An encoder's spindle is fixed rigidly in the end of a motor shaft. Its body must not turn, or the position reading is wrong, but it has to follow 0.03 mm of shaft run-out and 0.1 mm of heat growth along the axis. Design the link between that body and the motor's end shield.

Zero is the shield's floor, with the encoder above it. The shield has two M3 threads at radius 23, at 0° and 180°, in bosses whose tops are at 6 mm. The encoder is 36 mm across with its front face at 6 mm. It has two M2.5 threads in side pads at 90° and 270°; the pad faces are 18.6 mm from the axis and the threads 9.5 mm above the floor. A 10 mm spindle turns in the middle.

The shield's recess is 51 mm wide at its floor and 6 mm deep. There must be no play and no wear. Annual quantity is 10,000.

No play and no wear means no sliding joint, so the link is one thin spring. It is 0.3 mm hard 301 strip, blanked and then bent.

A flat ring, 34 mm outside and 16 mm inside, lies 1 mm above the floor, under the encoder. Four legs 7 mm wide rise from it in two pairs at right angles. One pair turns outward into feet on the shield's bosses; the longer pair stands up against the encoder's side pads. Each leg is stiff in its own plane and soft across it. Side movement bends one pair or the other, growth flexes the ring and its bends, and turning meets the legs edge-on. I estimate 280 N m/rad against turning and 10 N/mm along the axis, so 0.1 mm of growth costs about 1 N. Both figures need a test.

Bends have a 1.2 mm inside radius, four times the thickness, so hard strip can take them. The roots of the legs are rounded 0.5 mm.

The part in CadQuery (millimetres):

```python
"""Spring plate. A ring with two pairs of bent legs at right angles: the footed pair stands on the shield, the long pair holds the encoder's sides.
Each pair is stiff in its own plane and gives across it, so the encoder cannot turn (280 N m/rad) but follows the shaft's run-out
(under 200 N/mm) and growth (10 N/mm).
Zero is the ring's underside, 1 mm above the shield's floor."""

import math
import cadquery as cq

FLANGE_T = 9
HOUSING_L = 124
JOINT = FLANGE_T + HOUSING_L  # the shield's floor, from the motor's mounting face
M3_CLEAR = 3.4
M25_CLEAR = 2.7
NECK_L = 6
EAR_R = 23
PLATE_AT, PLATE_T, PLATE_D, PLATE_BORE = JOINT + 1, 0.3, 34, 16
LEG_R, LEG_W, LEG_SCREW = 18.6, 7, 8.5  # the legs' inner faces; their width; the height of the screws in the long pair
BEND_R, TIP_R, ROOT_R = 1.2, 2, 0.5
FOOT_AT = JOINT + NECK_L - PLATE_AT
EAR_SCREWS = [(EAR_R, 0), (-EAR_R, 0)]

t, r, root = PLATE_T, LEG_R, LEG_R - BEND_R - 2
foot = (
    cq.Workplane("XZ")
    .moveTo(root, 0)
    .lineTo(r - BEND_R, 0)
    .tangentArcPoint((r + t, BEND_R + t), relative=False)
    .lineTo(r + t, FOOT_AT - BEND_R)
    .tangentArcPoint((r + t + BEND_R, FOOT_AT), relative=False)
    .lineTo(EAR_R + LEG_W / 2, FOOT_AT)
    .lineTo(EAR_R + LEG_W / 2, FOOT_AT + t)
    .lineTo(r + t + BEND_R, FOOT_AT + t)
    .tangentArcPoint((r, FOOT_AT - BEND_R), relative=False)
    .lineTo(r, t + BEND_R)
    .tangentArcPoint((r - BEND_R, t), relative=False)
    .lineTo(root, t)
    .close()
    .extrude(LEG_W / 2, both=True)
    .edges("|Z and >X")
    .fillet(TIP_R)
)
tip = (
    cq.Workplane("YZ")
    .moveTo(root, 0)
    .lineTo(r - BEND_R, 0)
    .tangentArcPoint((r + t, BEND_R + t), relative=False)
    .lineTo(r + t, LEG_SCREW + LEG_W / 2)
    .lineTo(r, LEG_SCREW + LEG_W / 2)
    .lineTo(r, t + BEND_R)
    .tangentArcPoint((r - BEND_R, t), relative=False)
    .lineTo(root, t)
    .close()
    .extrude(LEG_W / 2, both=True)
    .edges("|Y and >Z")
    .fillet(TIP_R)
)

plate = (
    cq.Workplane("XY")
    .circle(PLATE_D / 2)
    .circle(PLATE_BORE / 2)
    .extrude(t)
    .union(foot)
    .union(foot.mirror("YZ"))
    .union(tip)
    .union(tip.mirror("XZ"))
)
plate = (
    plate.edges("|Z")
    .filter(lambda e: abs(math.hypot(e.Center().x, e.Center().y) - PLATE_D / 2) < 0.01 and abs(e.Center().y) > 1)
    .fillet(ROOT_R)
)

ear_holes = (
    cq.Workplane("XY", origin=(0, 0, FOOT_AT))
    .pushPoints(EAR_SCREWS)
    .circle(M3_CLEAR / 2)
    .extrude(1, both=True)
)
leg_holes = cq.Workplane("XZ", origin=(0, 0, LEG_SCREW)).circle(M25_CLEAR / 2).extrude(LEG_R + 1, both=True)

result = plate.cut(ear_holes).cut(leg_holes)
```
